A thumbwheel is made as two pieces, and this is the second rim, which closes the open end of the gear.

- Wheel: has a square socket of 5.2 mm with 1 mm corners, 3.8 mm deep from the gear's end face. A pin's barb needs the bottom 1.3 mm.
- The first rim is 21.6 mm across with 72 knurls, 0.15 mm deep; the thumb rolls both rims together, and a brake cradle of 10.8 mm radius lands on both.
- Pin: 3.4 mm, through the centre.
- Housing: an ear covers the middle of the outer face, 1.95 mm from the gear's end.
- Load: a thumb push of 30 N at the rim, all of it on this one at worst.
- It has to stay in place during assembly; afterwards the ear holds it in.
- Steam at 121 °C. 100,000 are needed a year.

30 N at a radius of 10.8 mm is 324 N mm, too much to trust to friction, so a square plug drives the cheek. It measures 5.3 mm, a squeeze of 0.05 mm a side, which is enough to hold the cheek for handling. A small bevel leads it in. The plug is 2.2 mm long and ends 0.3 mm short of the barb's room. How its flats bear the torque is to be tested.

The rim is 1.6 mm thick, which leaves 0.35 mm to the ear. Its diameter and knurl match the first rim, so that thumb and cradle meet both alike.

It is injection moulded in polypropylene, which bears the steam, with knurl and plug along the pull. The gate lies on the outer face, in a well 0.5 mm deep near the centre, so its stub stays off the ear.

The model, in CadQuery:

```python
"""Wheel cheek."""

import cadquery as cq

CORE_TAPER = 0.2  # draft of the short round cores, a side
WHEEL_D = 21.6
RIM_W = 1.6
KNURLS, KNURL_D, KNURL_DEPTH = 72, 0.7, 0.15
SQUARE, SQUARE_R, SQUARE_L, SQUARE_PRESS = 5.2, 1, 2.2, 0.1  # the cheek's plug, which carries its torque
WELL_X, WELL_D, WELL_DEPTH = 3.5, 2.2, 0.5  # a well in each rim, under the ear, sinks the gate's vestige
PIN_D = 3.4


def rim():
    """The knurled rim of the wheel."""
    return (
        cq.Workplane("XY")
        .circle(WHEEL_D / 2)
        .extrude(RIM_W)
        .polarArray(WHEEL_D / 2 + KNURL_D / 2 - KNURL_DEPTH, 0, 360, KNURLS)
        .circle(KNURL_D / 2)
        .cutBlind(RIM_W)
    )


# the second rim is a piece of its own, since teeth between two rims would lock in a mould
plug = (
    cq.Workplane("XY")
    .rect(SQUARE + SQUARE_PRESS, SQUARE + SQUARE_PRESS)
    .extrude(-SQUARE_L)
    .edges("|Z")
    .fillet(SQUARE_R + SQUARE_PRESS / 2)
    .faces("<Z")
    .edges()
    .chamfer(SQUARE_PRESS)
)
well = cq.Solid.makeCone(
    WELL_D / 2 - CORE_TAPER, WELL_D / 2, WELL_DEPTH, pnt=cq.Vector(WELL_X, 0, RIM_W - WELL_DEPTH)
)
cheek = (
    rim()
    .union(plug)
    .faces(">Z")
    .workplane(origin=(0, 0, 0))
    .hole(PIN_D)
    .cut(cq.Workplane(obj=well))
)

result = cheek
```
